This arm joins a drone's hub to the fold in its rotor arm and carries 225 N upward at the rotor, 820 mm from the hub's centre. Measured from that centre, the hub holds it from 78 to 168 mm, in a beam 44 mm wide, and clamps it to a height of 46 mm within 0.2. Two upright 8 mm tubes cross it there at 92 and 128 mm. A hinge socket covers it from 305 to 371 mm, with upright M4 bolts at 323 and 353 mm and level M3 bolts at 317 and 343 mm. It must not turn in either socket, and a 10 mm cable braid runs inside it, past the bolts. It works outdoors in rain; 3,000 are needed a year.

The arm needs one constant section that resists bending, cannot turn and leaves room for a cable. That is an extrusion: 6061-T6, sawn to 293 mm, drilled and anodised.

The section is a tall octagon, 38 mm wide and 46 mm high, with a 1.5 mm wall. Its facets lock it against turning. The top and bottom flats stay over 12 mm wide between the corner radii, so the 8.1 mm holes for the clamp tubes lie on flat metal. Beside those tubes, 13.5 mm stays free inside, which passes the 10 mm braid.

The weakest section is at the outer clamp hole. With the holes deducted, the modulus is about 1,700 mm³, so 225 N × 692 mm gives 92 MPa, well under the alloy's yield of about 240 MPa. The hinge holes are only 4.1 and 3.1 mm and sit where the moment is lower.

The part in build123d (millimetres):

```python
"""Inner arm."""

import math
from build123d import *

FOLD_X = 375
ARM_BOLTS = (92, 128)
LIMITER = (8, 5.3)
ARM_SECTION = [(19, -11), (19, 11), (8, 23), (-8, 23), (-19, 11), (-19, -11), (-8, -23), (8, -23)]
ARM_WALL, ARM_CORNER, ARM_PLAY = 1.5, 4, 0.1
ARM_START, ARM_END = 78, FOLD_X - 4
HINGE_BOLTS = (-52, -22)
HINGE_SIDE_BOLTS = (-58, -32)
MAST_RADIUS = 208
MAST_BORE = 8
MAST_BOLT = 17


def inset(points, by):
    """An anticlockwise outline with every side moved inward."""
    moved = []
    for before, at, after in zip(points[-1:] + points[:-1], points, points[1:] + points[:1]):
        a, b = ((Vector(q) - Vector(p)).normalized() for p, q in ((before, at), (at, after)))
        shift = Vector(-a.Y - b.Y, a.X + b.X) * (by / (1 + a.dot(b)))
        moved.append((at[0] + shift.X, at[1] + shift.Y))
    return moved


def outline(points, corner=0.0, by=0.0):
    """A sketch through points with rounded corners, moved inward by by."""
    with BuildSketch() as sketch:
        Polygon(*inset(points, by), align=None)
        if corner:
            for before, at, after, now in zip(points[-1:] + points[:-1], points, points[1:] + points[:1], inset(points, by)):
                turn = (Vector(at) - Vector(before)).normalized().cross((Vector(after) - Vector(at)).normalized()).Z
                if abs(turn) > 0.1:
                    fillet(sketch.vertices().sort_by_distance((*now, 0))[0], max(corner - math.copysign(1, turn) * by, 0.5))
    return sketch.sketch


ARM_TOP = ARM_SECTION[2][1]
ARM_SIDE = ARM_SECTION[0][0]
mast = False

with BuildPart() as arm:
    with BuildSketch(Plane.YZ.offset(ARM_START)):
        add(outline(ARM_SECTION, ARM_CORNER))
        add(outline(ARM_SECTION, ARM_CORNER, ARM_WALL), mode=Mode.SUBTRACT)
    extrude(amount=ARM_END - ARM_START)
    with Locations(*[(x, 0) for x in ARM_BOLTS]):
        Cylinder((LIMITER[0] + ARM_PLAY) / 2, 3 * ARM_TOP, mode=Mode.SUBTRACT)
    with Locations(*[(FOLD_X + x, 0) for x in HINGE_BOLTS]):
        Cylinder(4.1 / 2, 3 * ARM_TOP, mode=Mode.SUBTRACT)
    with Locations(*[(FOLD_X + x, 0) for x in HINGE_SIDE_BOLTS]):
        Cylinder(3.1 / 2, 3 * ARM_SIDE, rotation=(90, 0, 0), mode=Mode.SUBTRACT)
    if mast:
        with Locations((MAST_RADIUS - MAST_BOLT, 0), (MAST_RADIUS + MAST_BOLT, 0)):
            Cylinder(4.1 / 2, 3 * ARM_TOP, mode=Mode.SUBTRACT)
        with Locations((MAST_RADIUS, 0, ARM_TOP)):
            Cylinder(MAST_BORE / 2, 4 * ARM_WALL, mode=Mode.SUBTRACT)

result = arm.part
```
